When a robot's control fails, a steel dog rocks on its pin and must be brought to rest by this block, which stands between the dog's flank and a fixed steel horn. Taking the pin's centre as datum, the flank is a plane 15 mm beside the dog's centreline and the horn's face is that plane turned 30° about the pin; both are 30 mm deep and usable from 36 to 101 mm along the dog. Past 101 mm the gap is open, and so is at least one of its two broad sides. One event brings up to 640 J and may turn the dog by about 10°. Each arm has four such places, so 480 are needed a year, in a workshop with coolant spray.

The gap between flank and horn widens with distance from the pin, and so does the dog's movement. A wedge that fills the full 30° is therefore squeezed by the same share everywhere, a third at 10°, and no corner is overloaded.

I use polyurethane of 70 Shore D, counting on 10 J/cm³ at that squeeze. The wedge runs from 42 to 100 mm along the dog and is 30 mm thick. Its volume is ½ × (100² − 42²) × sin 30° × 30 = 62 cm³. The worst event then asks 10.4 J/cm³, slightly over my figure, and must be tested.

The material hardly loses volume, so at full squeeze about a third of it, some 20 cm³, must bulge out. The inner end has 6 mm for that before the horn's rounded root, and the outer end stands only 1 mm inside the flank's edge; most of the bulge leaves over the open broad side and past that edge. With four straight sides it is quickly milled from 30 mm plate, and 480 a year do not call for a mould.

CAD program (CadQuery, mm):

```python
"""Stop buffer."""

import math
import cadquery as cq

BUFFER_SPAN = (42, 100)  # along the dog, from its pin

t = 30
half = 15
fan = 30  # the angle of a buffer's wedge


def on_horn(x):
    """The point of the frame that faces this point of the dog's flank."""
    a = math.radians(fan)
    return x * math.cos(a) - half * math.sin(a), x * math.sin(a) + half * math.cos(a)


buffer_outline = [*((x, half) for x in BUFFER_SPAN), *(on_horn(x) for x in BUFFER_SPAN[::-1])]

buffer = cq.Workplane("XY").polyline(buffer_outline).close().extrude(t)

result = buffer
```
